This covers the front half of a delivery robot's round base, 480 mm across, against splashes and chair legs met at 0.7 m/s. From the floor under the base's middle (x right, y back, z up): the floor plate's underside is at z 41, with M4 threads at radius 224, 13 and 62 degrees each side of ahead. A ring hangs above, its underside at z 248.5 at the rim, and may shift 1 mm. The rear half meets it at y = 0, joined by tapped plates at z 110 and 190. A lidar 64 mm wide, centred at y −188, scans level at z 227 and must see 200 degrees. Camera lenses at x −26, 3 and 27, z 186, look forward and 30 degrees up. A service hatch fills x 157 to 225 from z 217 upward, screwed on at z 232, at (162, −114.5) and (219, −53). 1,200 a year.

The lidar sets the shape. A slot from z 208 up to the ring runs round the front, and its back wall is an arc of 277 mm radius, 172 mm ahead of the middle. The lidar's centre stands 16 mm in front of that arc, which leaves it about 218 degrees. The slot's floor falls outward by 2.5 degrees, so a spill runs off.

The camera needs a surface square to its view. A scooped facet, tilted 30 degrees, has three openings of 9 × 6.5 mm and an 8 mm blend to the drum.

With this many openings and seats on 1,200 parts a year, injection moulding in ABS pays: nothing is trimmed or glued. The wall is 3 mm. The seats for the joining plates are drafted to come off the core; slides form their four countersunk screw holes, which run sideways.

Four lugs reach under the floor plate. They are forked, so the skirt slides on from the front past its loosened screws. The upper edge ends 1.5 mm below the ring, more than the 1 mm of movement. Ears behind the hatch's opening take its screws.

The part in CadQuery (millimetres):

```python
"""Front skirt."""

import math
import cadquery as cq

WALL = 3
SEAM = 0.3
DRAFT, EDGE_BEVEL = math.tan(math.radians(1)), 0.4
SKIRT_R, SKIRT_Z = 240, 38
SLOT_FLOOR, SLOT_ROOF = 208, 248.5
RING_GAP = 1.5
FLOOR_RISE, ROOF_FALL = math.tan(math.radians(2.5)), math.tan(math.radians(2))
SLOT_WALL_Y, SLOT_WALL_R = -172, 277
SLOT_CENTRE = SLOT_WALL_Y + SLOT_WALL_R
SCOOP_Z, SCOOP_LEAN, SCOOP_FLAT, SCOOP_R, SCOOP_BLEND, SLOT_BLEND = 180, 30, 84, 65, 8, 3
EYES_X, EYES_Z, EYE = (-26, 3, 27), 186, (9, 6.5)
HATCH_X, HATCH_Z, HATCH_R = (157, 225), 217, 2
HATCH_SCREWS, HATCH_SCREW_Z, HATCH_GRIP = ((162, -116.5), (219, -55)), 232, 2
LUG_R = 224
LUG_ANGLES = (-62, -13, 13, 62)
TAB_PITCH = 24
TAB_IN = 4.5
SKIRT_TABS_Z = (110, 190)
FLOOR_Z = SKIRT_Z + WALL
LIDAR_W = 64
CLEAR = {3: 3.4, 4: 4.5, 5: 5.5, 6: 6.6, 10: 11}
SUNK = {3: 6.72, 4: 8.96}  # heads of ISO 10642
SIDES = (-1, 1)
FRONT = cq.Workplane("XZ", origin=(0, -SEAM / 2, 0)).rect(1000, 1000).extrude(300)


def level(z):
    return cq.Workplane("XY", origin=(0, 0, z))


def facing(y):
    """The upright plane at y, with x to the right, z up and its normal forward."""
    return cq.Workplane("XZ", origin=(0, y, 0))


def polar(r, angles, start=0):
    return [(r * math.cos(math.radians(start + a)), r * math.sin(math.radians(start + a))) for a in angles]


def block(x, y, z):
    """A box between the given ends."""
    size = [abs(b - a) for a, b in (x, y, z)]
    return cq.Workplane("XY").box(*size).translate((sum(x) / 2, sum(y) / 2, sum(z) / 2))


def prism(points, z, high):
    return level(z).polyline(points).close().extrude(high)


def turned(points):
    """A body round z, from (radius, z)."""
    return cq.Workplane("XZ").polyline(points).close().revolve(360, (0, 0), (0, 1))


def roof(r):
    return SLOT_ROOF - (SKIRT_R - r) * ROOF_FALL


def behind_slot(z0, z1, inset):
    """The part of the base's plan that lies behind the lidar slot's wall."""
    wall = level(z0).center(0, SLOT_CENTRE).circle(SLOT_WALL_R - inset).extrude(z1 - z0)
    return level(z0).circle(SKIRT_R - inset).extrude(z1 - z0).intersect(wall)


def skirt_body(inset, low=SKIRT_Z, high=SLOT_ROOF + 2):
    """The front half of the drum with the lidar slot and the camera's scoop, so far inside the skin."""
    r, edge = SKIRT_R - inset, SLOT_FLOOR - inset
    lean = math.radians(SCOOP_LEAN)
    scoop_plane = cq.Plane(
        origin=(0, -SKIRT_R - SCOOP_R * math.cos(lean), SCOOP_Z + SCOOP_R * math.sin(lean)),
        xDir=(1, 0, 0),
        normal=(0, -math.sin(lean), -math.cos(lean)),
    )
    wide = 2 * (SCOOP_R + inset)
    scoop = cq.Workplane(scoop_plane).slot2D(SCOOP_FLAT + wide, wide).extrude(50, both=True)
    body = (
        turned([(0, low), (r, low), (r, edge), (r - 100, edge + 100 * FLOOR_RISE), (0, edge + 100 * FLOOR_RISE)])
        .intersect(FRONT)
        .cut(scoop)
    )
    if not inset:
        drum = body.faces("%CYLINDER").sort(lambda f: f.Area())[-1]
        body = drum.edges().filter(lambda e: SCOOP_Z - 1 < e.positionAt(0.5).z < edge - 1).fillet(SCOOP_BLEND)
        body = body.faces("%CONE").edges().filter(lambda e: abs(e.positionAt(0.5).z - edge) < 1).fillet(SLOT_BLEND)
    return body.union(behind_slot(low, high, inset).intersect(FRONT))


def tab_seat(r, s, z):
    """A flat seat for a joining tab at one end of the half shell."""
    seat = [(r - TAB_IN + 0.2, SEAM / 2), (r - 2, SEAM / 2), (r - 2, 20), (r - TAB_IN + 0.5, 32), (r - TAB_IN, 20)]
    ends = [
        cq.Wire.makePolygon([cq.Vector(s * x, -y, z + side * (9 + y * DRAFT)) for x, y in seat], close=True)
        for side in SIDES
    ]
    return cq.Workplane(obj=cq.Solid.makeLoft(ends, True))


def tab_screw(r, s, z, size=3, reach=8):
    """A countersunk hole through a tab's seat."""
    x, y, way = r - 0.5, -TAB_PITCH / 2, cq.Vector(s, 0, 0)
    deep = SUNK[size] / 2
    hole = cq.Solid.makeCylinder(CLEAR[size] / 2, 2 * reach, cq.Vector(s * (x - reach), y, z), way)
    head = cq.Solid.makeCone(1, deep + 1, deep, cq.Vector(s * (x + 1 - deep), y, z), way)
    return cq.Workplane(obj=hole).union(cq.Workplane(obj=head))


def skirt_lugs():
    """Lugs that slide under the floor plate and bear on it with two lands. They are forked for screws."""
    root = SKIRT_R - 1
    places = polar(LUG_R, LUG_ANGLES, -90)
    lugs = cq.Workplane("XY")
    for x, y in places:
        lugs = lugs.union(prism([(x - 9, y + 7), (x + 9, y + 7), (x + 13, y - 50), (x - 13, y - 50)], SKIRT_Z, WALL))
    lugs = lugs.cut(turned([(root - 40, FLOOR_Z - 60 * DRAFT), (root, FLOOR_Z), (root - 40, FLOOR_Z + 1)]))
    for x, y in places:
        for s in SIDES:
            lugs = lugs.union(block((x + 3 * s, x + 4.2 * s), (y + 6, y - 45), (FLOOR_Z - 1, FLOOR_Z)))
        lugs = lugs.cut(prism([(x - 2.8, y + 8), (x + 2.8, y + 8), (x + 2.5, y), (x - 2.5, y)], SKIRT_Z, WALL))
    lugs = lugs.cut(level(SKIRT_Z).pushPoints(places).circle(5 / 2).extrude(6, both=True))
    return lugs.intersect(cq.Workplane("XY").circle(root - 1).extrude(50, both=True))


def lidar_opening(high):
    """Its sides lean for the mould's shut-off."""
    half = LIDAR_W / 2 + 0.4
    side = [(half, SLOT_WALL_Y - 3), (half + 25 * 4 * DRAFT, SLOT_WALL_Y + 22)]
    return prism(side + [(-x, y) for x, y in side[::-1]], SLOT_FLOOR - 5, high)


skirt = skirt_body(0).cut(skirt_body(WALL, 0, 300))

# trim under the roof
skirt = skirt.cut(turned([(100, roof(100) - RING_GAP), (260, roof(260) - RING_GAP), (260, 400), (100, 400)]))

skirt = skirt.cut(lidar_opening(60))

hatch_opening = (
    cq.Workplane("XZ", origin=(sum(HATCH_X) / 2, -45, HATCH_Z + 25))
    .rect(HATCH_X[1] - HATCH_X[0], 50)
    .extrude(85)
    .edges("|Y")
    .fillet(HATCH_R)
)
skirt = skirt.cut(hatch_opening)

eyes = facing(-225).pushPoints([(x, EYES_Z) for x in EYES_X]).ellipse(EYE[0] / 2, EYE[1] / 2).extrude(20)
skirt = skirt.cut(eyes)

for (x, y), edge, s in zip(HATCH_SCREWS, HATCH_X, SIDES):  # ears behind the hatch
    seat, z = y + HATCH_GRIP, (HATCH_SCREW_Z - 5, HATCH_SCREW_Z + 5)
    skirt = skirt.union(block((x - 4 * s, edge + 2.5 * s), (seat, seat + WALL), z))
    if s < 0:
        skirt = skirt.union(block((edge - 2.5, edge), (seat - 8, seat), z))
    back = cq.Vector(0, 1, 0)
    stud = cq.Solid.makeCone(5 / 2 + 5 * DRAFT, 5 / 2, 5, cq.Vector(x, seat + 2, HATCH_SCREW_Z), back)
    pilot = cq.Solid.makeCone(1.8 / 2, 1.8 / 2 - 7 * 0.55 * DRAFT, 7, cq.Vector(x, seat, HATCH_SCREW_Z), back)
    skirt = skirt.union(cq.Workplane(obj=stud)).cut(cq.Workplane(obj=pilot))

skirt = skirt.union(skirt_lugs())

# Draft on the lower edge, from the middle of the wall to both sides.
crest = SKIRT_R - WALL / 2
skirt = skirt.cut(
    turned(
        [
            (crest - 40, SKIRT_Z + 60 * DRAFT),
            (crest, SKIRT_Z),
            (crest + WALL, SKIRT_Z + 2 * EDGE_BEVEL),
            (crest + WALL, 0),
            (crest - 40, 0),
        ]
    )
)

tabs = [(s, z) for s in SIDES for z in SKIRT_TABS_Z]
for s, z in tabs:
    skirt = skirt.union(tab_seat(SKIRT_R, s, z))
for s, z in tabs:
    skirt = skirt.cut(tab_screw(SKIRT_R, s, z))

result = skirt
```
